- Holds the wheel that feels along a pallet load, out to the side of a steered cart.
- Datum: the steering axis at floor level; x to the rear, y toward the load, steering straight.
- Inner end: under a plate 80 mm long, whose underside is 155 high. The plate starts at (−140, 70) and runs at 145° from +x.
- Outer end: a block 40 mm square, centred at (−405, 780) and 190 high. The face for the arm looks toward −50°.
- The arm turns 60° clockwise, seen from above, before the steering meets a rubber stop. The rubber is 20 thick on a steel post, is pressed 88 from the axis, and takes 27 J when the tiller is let go. The arm must then pass the cart's upright corner, which has a radius of 14 about (65, 299) and is 25 to 185 high. Fixed parts below reach 117.
- Wheel and clamp weigh 4.2 kg. The load pushes the wheel with 90 N along −y.
- 200 a year, for indoor use.

A straight arm between the two ends would strike the cart's corner at full turn. So the arm leaves the plate forward, turns back round the corner, and then runs out to the wheel. That takes two bends in two planes, as the outer end is also 51 mm higher. At 60° the tube passes the corner by about 8 mm, and its lowest line, at 123, clears the parts below by 6.

But the rubber stop gives, and at about 63° the gap to the corner is used up. That is 5 mm of squeeze, in which 27 J would take a mean force of 5.4 kN. The rubber is far too soft for that, so with a stop that touches at 60° the tube strikes the corner when the tiller is let go. No other shape of arm cures this, as the corner of the plate above it meets the cart's front at 64°.

So I ask the stop's designer to set the post 10° back round the steering axis, which is 17 mm at its radius of 100. The rubber then touches at 50°. The steel post ends the turn at 62.4° even with the rubber squeezed flat, and about 3 mm are left between tube and corner. Wrapping loses nothing, as the cart stops itself when the steering passes 45°. But the cart can no longer be led with the brief's 60° of free turn, and the lead engineer has to agree to that. The arm isn't to be made before the stop is moved.

One bent tube does this without joints. I take 32 x 3 mm in S355, with both bends at a radius of 64, twice the diameter, so that one tool makes them.

Where the tube leaves the plate, weight gives about 35 N m and the push 18. Together that is 39 N m on 1,815 mm³, or 22 MPa. The rest of the strength is there for knocks against pallets.

CAD program (CadQuery, mm):

```python
"""Feeler arm."""

from math import cos, radians, sin
import cadquery as cq


def polar(r, angle, about=(0, 0)):
    return (about[0] + r * cos(radians(angle)), about[1] + r * sin(radians(angle)))


STEER_Z = 165
STEER_T = 10
FOOT_AT, FOOT_TURN = (-140, 70), 145  # the feeler arm's foot
FEELER_AT = (-405, 780)
FEELER_TUBE, FEELER_WALL, FEELER_BEND, FEELER_ARM_Z, FEELER_BLOCK = 32, 3, 64, 190, 40
FEELER_ELBOW, FEELER_LEG, FEELER_TURN = 176, 400, 130  # the arm sweeps back as far as the cart's corner allows at full turn; length and direction of its last leg
FEELER_PATH = [
    (*polar(s, FOOT_TURN, FOOT_AT), STEER_Z - STEER_T - FEELER_TUBE / 2) for s in (0, FEELER_ELBOW)
] + [(*polar(-s, FEELER_TURN, FEELER_AT), FEELER_ARM_Z) for s in (FEELER_LEG, FEELER_BLOCK / 2)]

path = FEELER_PATH
diameter = FEELER_TUBE
wall = FEELER_WALL
radius = FEELER_BEND

line = cq.Wire.makePolygon([cq.Vector(*p) for p in path]).fillet(radius)
tube = (
    cq.Workplane(cq.Plane(origin=path[0], normal=cq.Vector(*path[1]) - cq.Vector(*path[0])))
    .circle(diameter / 2)
    .circle(diameter / 2 - wall)
    .sweep(line)
)

result = tube
```
